A vacuum interrupter stands on this part, which holds it between two insulating plates and passes its current down to a switch contact.

Datum: the middle of the top face.
- On top: the interrupter's stem, a flat copper face 31 mm across.
- 16 mm below: the foot of the switch contact, 25 mm wide and 10 mm thick. One M10 bolt from below clamps foot, bar and stem together.
- Left and right: glass-laminate plates, 10 mm thick, with their inner faces 100 mm apart. Each has two holes for M6 screws, 18 mm apart and 8 mm below the datum. The screws reach 13 mm into this part.

The closed contacts push down on the middle with 2 kN, 10,000 times. The current is 630 A, and 20 kA for 3 s. All of it stands in SF6 at 12 kV, so long edges should be rounded. Yearly need: 1,800.

Current only has to cross this bar from top to bottom, but the interrupter's whole push runs along it to the plates. So it is a plain block of copper, 100 × 32 × 16 mm, sawn from round-edged bar. The long edges have a 2 mm radius to ease the field, which leaves a flat 28 mm wide under the stem's 31 mm face. The joint is silvered.

An 11 mm hole in the middle lets the M10 bolt through. That is also the weakest section: 2,000 N × 100 mm/4 = 50,000 N mm, over 21 × 16²/6 = 896 mm³, gives 56 MPa.

Each end has two M6 threads, 16 mm deep, at half height, which leaves 5 mm of copper above and below them. Copper threads are soft, hence the depth: the screws hold over 13 mm, more than two diameters. Four screws share the 2 kN, 500 N each.

The model, in build123d:

```python
"""Terminal bar. Origin: the middle of the block, 8 mm below the brief's datum; x runs from plate to plate, z up."""

from functools import cache
from build123d import *

def grid(us, vs):
    return [(u, v) for u in us for v in vs]


def both(half, middle=0):
    return (middle - half, middle + half)


ZERO = (0, 0)
CLEAR = {3: 3.4, 4: 4.5, 5: 5.5, 6: 6.6, 8: 9, 10: 11, 12: 13.5}
GAS_THREAD = 13.16  # G1/4
PITCH = {3: 0.5, 4: 0.7, 6: 1, 8: 1.25, 10: 1.5, 12: 1.75, GAS_THREAD: 1.337, 14: 1.5, 16: 2}
TAP_DRILL = {3: 2.5, 4: 3.3, 6: 5, 8: 6.8, 10: 8.5, 12: 10.2, GAS_THREAD: 11.8, 14: 12.5, 16: 14}
BEAM_W = 100
TERMINAL_W, TERMINAL_T, TERMINAL_EDGE, TERMINAL_SCREWS, TERMINAL_THREAD = 32, 16, 2, both(9), 16


def drill(spots, d, plane=Plane.XY, span=(-1500, 1500)):
    with BuildSketch(plane.offset(span[0])) as holes:
        with Locations(*spots):
            Circle(d / 2)
    extrude(holes.sketch, span[1] - span[0], mode=Mode.SUBTRACT)


def tapped(size, mouth, end, spots=(ZERO,), plane=Plane.XY):
    """Blind threads from the mouth to their end, drilled three pitches deeper."""
    beyond = 3 * PITCH[size] * (1 if end > mouth else -1)
    drill(spots, size, plane, sorted((mouth, end)))
    drill(spots, TAP_DRILL[size], plane, sorted((mouth, end + beyond)))


@cache
def make_terminal_bar():
    with BuildPart() as part:
        Box(BEAM_W, TERMINAL_W, TERMINAL_T)
        fillet(part.edges().filter_by(Axis.X), TERMINAL_EDGE)
        drill([ZERO], CLEAR[10])
        for s in (-1, 1):
            tapped(6, s * BEAM_W / 2, s * (BEAM_W / 2 - TERMINAL_THREAD), grid(TERMINAL_SCREWS, [0]), Plane.YZ)
    return part.part


result = make_terminal_bar()
```
